A flip-up armrest needs something to rest on when it is down. Design that stop.

Datum: the armrest's pivot, a crosswise M8 bolt through an upright steel tube. The tube is 22 mm in diameter and ends 12 mm above the pivot. The armrest's frame is a steel channel, open downward and 22.8 mm wide inside, that straddles the tube. When level, the underside of its web is 17 mm above the pivot. It swings up and back by 105 degrees and must come down on the stop without jamming.

A person getting up presses down with 400 N, 150 mm ahead of the pivot. The armrest should not feel loose. Rain; 24,000 a year.

The farther ahead of the pivot the stop reaches, the smaller its force. I let it reach 52 mm, with a rounded corner, so it carries 400 × 150 / 49 = 1.2 kN at its front edge. A stop ending at the tube's face, 11 mm ahead, would see over four times that.

It is a flat plate of mild steel, 6 mm thick, which leaves about 8 mm free on each side inside the channel. It stands on edge against the front of the tube and is welded there over 46 mm of height. The 1.2 kN bends that joint by 47 Nm: 47,000 / 2,116 mm³ = 22 MPa.

The top edge is straight and lies 17 mm above the pivot, so the web rests along it. The lower front corner is cut away at a slant, where there is little load.

One blanking stroke makes the outline; it is tumbled, then powder coated together with the tube.

The part in CadQuery (millimetres):

```python
"""Arm lug, the armrest's stop, lying flat: the pivot's axis is the z axis, -x points ahead and y points up."""

import cadquery as cq

REST_WEB = 20
REST_T = 3

ARM_LUG = [(-11, -34), (-11, REST_WEB - REST_T), (-52, REST_WEB - REST_T), (-52, -8), (-22, -34)]

result = (
    cq.Workplane("XY")
    .polyline(ARM_LUG)
    .close()
    .extrude(6)
    .edges("|Z").edges(">X").fillet(1)
    .edges("|Z").edges("<X").edges(">Y").fillet(3)
    .edges("|Z").edges("<X").edges("<Y").fillet(6)
    .edges("|Z").edges("<Y").edges("<X").fillet(6)
)
```
